Three of these gears share the load in the first stage of a robot joint's planetary drive, between a 16-tooth sun and a fixed 62-tooth ring, both of module 0.6 and 25° pressure angle, on pins 11.7 mm from the drive's axis. Each turns on a wrapped bush, 3 × 4.5 × 3 mm, which is sold slightly oversize and takes its final bore from its seat, on a hardened 3 mm h6 pin, which stands 2.8 mm out of the carrier, with a 0.3 mm chamfer at its end; the space along the pin, between a steel ring and the carrier, is 3.2 mm. At the joint's 40 N m peak each mesh carries 117 N and the pin 234 N, the gear spins at up to 1,840 rpm on its pin in grease, and 1,260 are needed a year.

The tooth count follows from the two neighbours: (62 − 16) / 2 = 23. At 1,260 a year the gear is turned and hobbed, then case-hardened, since small teeth meet sun and ring thousands of times a minute.

The width is 3 mm, which leaves 0.1 on each side. The pin bears on 2.8 − 0.1 − 0.3 = 2.4 mm of the bush, which then sees 234 / (3 × 2.4) = 32.5 MPa at the peak.

Each tooth is 0.025 mm thinner than nominal, for backlash. The bore is the critical size: the bush closes to whatever it is pressed into. It is therefore ground after hardening to 4.500 to 4.508 mm, so that the bush keeps a small running play on its pin. The gear stays a plain disc, with nothing to distort unevenly in the quench.

CAD program (FreeCAD, mm):

```python
"""Fast planet."""

import math
import FreeCAD as App
import Part
from FreeCAD import Vector

MODULE = 0.6
PRESSURE_ANGLE = 25
PLANET_TEETH = 23
BACKLASH = 0.025
FAST_W = 3
BUSH = (3, 4.5, FAST_W)


def polar(r, angle):
    return Vector(r * math.cos(math.radians(angle)), r * math.sin(math.radians(angle)), 0)


def gear_flank(teeth, inner, outer, play):
    """Three (radius, half angle) of an involute tooth, from radius inner to outer."""
    pitch, pressure = MODULE * teeth / 2, math.radians(PRESSURE_ANGLE)
    base = pitch * math.cos(pressure)
    involute = lambda a: math.tan(a) - a
    half = (MODULE * math.pi / 2 - play) / (2 * pitch) + involute(pressure)
    return [(r, math.degrees(half - involute(math.acos(min(base / r, 1))))) for r in (inner, pitch, outer)]


def gear_outline(teeth, play=BACKLASH, addendum=1):
    """A tooth lies on +x."""
    pitch = MODULE * teeth / 2
    flank = gear_flank(teeth, pitch - 1.25 * MODULE, pitch + addendum * MODULE, play)
    step = 360 / teeth
    edges = []
    for k in range(teeth):
        rising = [polar(r, k * step - a) for r, a in flank]
        falling = [polar(r, k * step + a) for r, a in flank[::-1]]
        following = polar(flank[0][0], (k + 1) * step - flank[0][1])
        edges += [
            Part.Arc(*rising).toShape(),
            Part.LineSegment(rising[-1], falling[0]).toShape(),
            Part.Arc(*falling).toShape(),
            Part.LineSegment(falling[-1], following).toShape(),
        ]
    return Part.Face(Part.Wire(edges))


FAST_BORE = BUSH[1] + 0.004
teeth = PLANET_TEETH
bore = FAST_BORE
width = FAST_W

piece = gear_outline(teeth).extrude(Vector(0, 0, width))
piece = piece.cut(Part.makeCylinder(bore / 2, width))

result = piece
Part.show(result)
```
